A submarine vehicle is balanced with small fixed weights, one in the bow and one in the stern. Each goes on the end of a stack of buoyancy foam.

- Mass: 2.2 kg in air, within 0.1 kg.
- Two M8 studs, 340 mm apart, hold the stack; the weight goes on them under the washers and nuts.
- The studs have 28 mm to spare for it.
- The foam behind is brittle, so the nuts' pull should be spread.
- It stays in seawater for months, and may be changed after a tank trial.

Four a year.

A flat bar across both studs does two jobs: it is the ballast, and it is a long washer for the foam. At 380 × 45 mm it spreads the nuts' pull over 170 cm².

With 16 mm of thickness the mass is 38 × 4.5 × 1.6 cm × 8 g/cm³ = 2.19 kg, or about 2.16 kg after corners and holes. That leaves 12 mm on the studs for a thicker plate if the trial asks for one.

I choose 316 stainless because it needs no paint that a nut would scratch through. Lead would be smaller, but soft under the nuts. The plate is laser cut with 8 mm corner radii, so its outline has no sharp corner. The laser still leaves the edges of both faces square and burred; they are broken by about 0.5 mm all round, so that they don't dig into the foam or a hand. The two 9 mm holes are drilled, 20 mm in from the ends.

The part in FreeCAD (millimetres):

```python
"""Trim weight."""

import FreeCAD as App
import Part
from FreeCAD import Vector

CLEAR = {3: 3.4, 4: 4.5, 5: 5.5, 6: 6.6, 8: 9, 10: 11, 16: 17, 20: 21, 24: 25}
BAY_STUDS = [(-170, 190), (170, 190)]
TRIM = (380, 45, 16)  # length, width, thickness


def make_trim_weight():
    length, width, thickness = TRIM
    part = Part.makeBox(length, width, thickness, Vector(-length / 2, -width / 2, 0))
    corners = [
        e
        for e in part.Edges
        if abs(e.Vertexes[0].Z - e.Vertexes[-1].Z) > thickness / 2
    ]
    part = part.makeFillet(8, corners)
    holes = [
        Part.makeCylinder(CLEAR[8] / 2, thickness, Vector(x, 0, 0))
        for x, _ in BAY_STUDS
    ]
    return part.cut(holes)


result = make_trim_weight()
Part.show(result)
```
